A hollow ship of thin sheet turns on a vertical tube inside it. Amidships, one of these pieces on each side ties the hull's skin to the tube. Heights are from the keel's bottom, breadths from the tube's axis.

- Tube: 45 mm outside, 2 mm wall, with 5.2 mm holes facing the piece at heights 70 and 190 mm.
- Skin, inner face: breadth about 75 mm at height 60, 109 at 100, 130 at 150, and 136 from 200 to 227 mm. It is soldered on from outside.
- Deck: 1 mm thick, underside at 227 mm, with a slot 20.25 mm long across the ship and 3.25 mm wide, centred at breadth 90 mm.

A storm from either side, on the hull and the large sail that it carries, heels the hull with about 290 Nm, shared by the two pieces. Condensation collects inside the hull; the skin on each side has a 5 mm drain 42 mm ahead of the piece and another 42 mm astern, at breadth 16 mm. The ship's weight is limited. Yearly need: 40.

The piece is a flat web that fills the space between tube, deck and skin. Cut by laser from 3 mm brass, its edge follows the skin with a gap of 0.1 mm, which solder fills. The skin is dressed onto this tinned edge and sweated from outside.

Two pegs, 4 mm high, enter the tube's holes; at 3 mm thickness their corners measure 5 mm across and just pass. The web is brazed to the tube before the deck goes on, and a clamp holds it square meanwhile. A 20 mm tab through the deck then keeps it square while the skin is soldered.

Half of the heeling moment, 145 Nm, bends the web in its own plane. That allows a 70 mm lightening hole, with about 15.6 mm of metal at its narrowest side. Even across the hole the stress stays under about 15 MPa.

The part in FreeCAD (millimetres):

```python
"""Frame. It takes the wind's heeling moment from a side to the pivot tube. The side is dressed onto its tinned edge and sweated from outside. Drawn lying flat: x is the breadth, y the height."""

import FreeCAD as App
import Part
from FreeCAD import Vector

FIT = 0.1
PLATE = 3
TUBE_D = 45
TUBE_WALL = 2
RIB = ((0, 8), (0, 365), 131, 0.13)
PLANKS, SOLDER_FLANGE = 14, 8
LAP_W, LAP_H = 0.012, 0.003  # the step between two planks, as shares of the girth
LIGHTENING_D = 70
FRAME_HOLE = (76, 150)
DECK_Z = 227
PEG_W = 4
PEG_Z = (70, 190)
TAB = (20, 3)
FRAME_TAB = 90
CHANNEL_Y = 158


def rib_points(rib, off):
    """A rib of the port side, off outside its inner face: the solder flange along the keel, a hollow, then lapped planks."""
    (_, z0), (_, z1), half, rise = rib
    high = z1 - z0
    poles = [(SOLDER_FLANGE * k / 2, 0) for k in range(4)] + [(SOLDER_FLANGE + rise * high, 0.95 * half), (high / 2, 1.32 * half), (high, 0.76 * half)]
    poles = [Vector(x, y, 0) for x, y in poles]
    knots = [0, 0.02, 0.04, 0.06, 1]
    curve = Part.BSplineCurve()
    curve.buildFromPolesMultsKnots(poles, [4, 1, 1, 1, 4], knots, False, 3)
    length = curve.length()
    hollow = [k * SOLDER_FLANGE / length for k in (0, 1, 1.5, 2, 3)]
    seams = [hollow[-1] + (1 - hollow[-1]) * k / PLANKS for k in range(1, PLANKS)]
    marks = [(at, 0) for at in hollow] + [mark for at in seams for mark in ((at, 0), (at + LAP_W, LAP_H * length))] + [(1, 0)]
    points = []
    for at, proud in marks:
        point, along = curve.getD1(curve.parameterAtDistance(at * length, 0))
        along.normalize()
        points.append(Vector((PLATE + FIT) / 2 + point.y + along.x * (off + proud),
                             z0 + point.x - along.y * (off + proud), 0))
    return points


window = Part.makeBox(CHANNEL_Y - TUBE_D / 2, DECK_Z, PLATE, Vector(TUBE_D / 2, 0, 0))

# a frame's pegs for the pivot tube, and its tab for the deck
pegs = [
    Part.makeBox(2 * TUBE_WALL, PEG_W, PLATE, Vector(TUBE_D / 2 - TUBE_WALL, z - PEG_W / 2, 0))
    for z in PEG_Z
]
tab = Part.makeBox(TAB[0], 2 * TAB[1], PLATE, Vector(FRAME_TAB - TAB[0] / 2, DECK_Z - TAB[1], 0))

hole = Part.makeCylinder(LIGHTENING_D / 2, PLATE, Vector(*FRAME_HOLE, 0))

outline = rib_points(RIB, -FIT) + [Vector(0, RIB[1][1], 0)]
plate = Part.Face(Part.makePolygon(outline + outline[:1])).extrude(Vector(0, 0, PLATE))

result = plate.common(window).multiFuse(pegs + [tab]).cut(hole).removeSplitter()
Part.show(result)
```
